Radioactive liquid reaches our hot cell in 1/16 inch capillaries that come up from a floor trench. Please design the guide that takes them through the chamber's floor. Heights are from the chamber's inner floor face. On top sits a gland with a 10 mm socket, 12 mm deep, whose lower face rests on the floor. Below it the guide passes a 10.5 mm hole in the liner, then 14 mm holes through lead and a steel deck, whose underside is at −125. A lead pipe of 14 mm bore stands below, its top at −128, and the capillaries must not catch in that joint. No load beyond their own weight; leaks and disinfectant are possible. One per cell, 20 a year.

The gland's socket fixes the outside at 10 mm, which also passes every hole on the way down. A 1 mm wall leaves an 8 mm bore, room for several 1.6 mm capillaries side by side. The material is 316 stainless, because a leaking line or a wet floor would reach it.

The length is the real choice. The top fills the gland's socket, 12 mm above the floor. The bottom could stop at the deck, but the capillaries would then have to find their way past the 3 mm joint above the lead pipe. The tube therefore runs on to −275, which is 147 mm inside that pipe, and covers the joint for all that runs inside it. Round its lower end, though, the pipe's 14 mm bore leaves a gap of 2 mm, and a 1.6 mm capillary pushed up from the trench could slip in there and still catch in the joint. The capillaries must therefore be drawn up on a wire that is first let down through the tube.

That makes 287 mm, sawn from stock tube. Plain sawn ends have burrs and sharp edges, which could score a capillary full of radioactive liquid. Both ends are therefore deburred, inside and out, and the bore's edges are rounded by 0.3 mm. That leaves 0.7 mm of the wall as a flat end.

The part in build123d (millimetres):

```python
"""Line tube. The capillaries come up through it, from the site's trench.
z = 0 is its lower end, 275 under the chamber's floor; DECK, FLOOR and LINE_Z are heights over the ground."""

from build123d import *

DECK = (900, 920)
LEAD = 100
LINER = 3
FLOOR = DECK[1] + LEAD + 2 + LINER
LINE_TUBE = (10, 1)
LINE_Z = (750, FLOOR + 12)
BORE_EDGE = 0.3  # rounded after both sawn ends are deburred, so that they don't score a capillary


def disc(d, at=(0, 0)):
    return Pos(*at) * Face(Wire.make_circle(d / 2))


def layer(face, start, end, plane=Plane.XY, mode=Mode.ADD):
    """Extrudes a sketch between two heights over its plane."""
    extrude(plane.offset(start) * face, end - start, dir=plane.z_dir, mode=mode)


def pipe(d, wall, long):
    with BuildPart() as part:
        layer(disc(d) - disc(d - 2 * wall), 0, long)
    return part.part


with BuildPart() as tube:
    add(pipe(*LINE_TUBE, LINE_Z[1] - LINE_Z[0]))
    fillet(tube.edges().filter_by(GeomType.CIRCLE).sort_by(SortBy.RADIUS)[:2], BORE_EDGE)  # the bore's two edges

result = tube.part
```
